The pump and heater of a laboratory bath hang through a hatch in its deck. Two flat joints, one above the other, seal the steel plates round the hatch, and one pattern of seal should serve both. Positions are from the hatch's middle, y to the front.

- The hatch is 136 x 140 mm with 4 mm corner radii, and must stay clear.
- In both joints metal spacers hold the plates 2 mm apart.
- Lower joint: spacers of 5.4 mm diameter at (±95, -93.5) and (±95, +76.5).
- Upper joint: spacers of 4.2 mm diameter at (±74.5, -80) and (±74.5, +76). The smaller plate here is 160 mm wide and runs from y = -86 to +82.
- The seal keeps in steam and splashes at 90 °C, without pressure, and sees dew at -10 °C.
- It must stay put while the upper plate is lowered onto it.
- 3,000 a year, two in each bath.

Closed-cell silicone sponge takes the heat and the dew, and its shut cells don't soak up water. The gasket is a plain frame, cut from 3 mm sheet with a steel-rule die. The spacers stop the plates at 2 mm, so the sponge is always squeezed by a third, however hard the screws are done up.

The opening matches the hatch, and the frame is 6 mm wide all round, 148 x 152 mm outside. It lies inside all the screws, so it needs no screw holes that could leak.

The outer corners have a radius of 4 + 6 = 10 mm. That keeps the width even round the bend, and it clears the upper joint's front spacers by 2.4 mm. A square corner would lie on top of them, as they stand up from the lower plate, and hold the plates apart.

One face is self-adhesive and sticks to the lower plate, so the frame can't slip while the upper plate comes down.

The part in CadQuery (millimetres):

```python
"""Hatch gasket."""

import cadquery as cq

GASKET = 3
GASKET_W = 6
HATCH = (136, 140)  # x and y


def window(w, h, r=4):
    return cq.Sketch().rect(w, h).vertices().fillet(r)


result = (
    cq.Workplane("XY")
    .placeSketch(window(*[size + 2 * GASKET_W for size in HATCH], 4 + GASKET_W))
    .extrude(GASKET)
    .cut(cq.Workplane("XY").placeSketch(window(*HATCH)).extrude(GASKET))
)
```
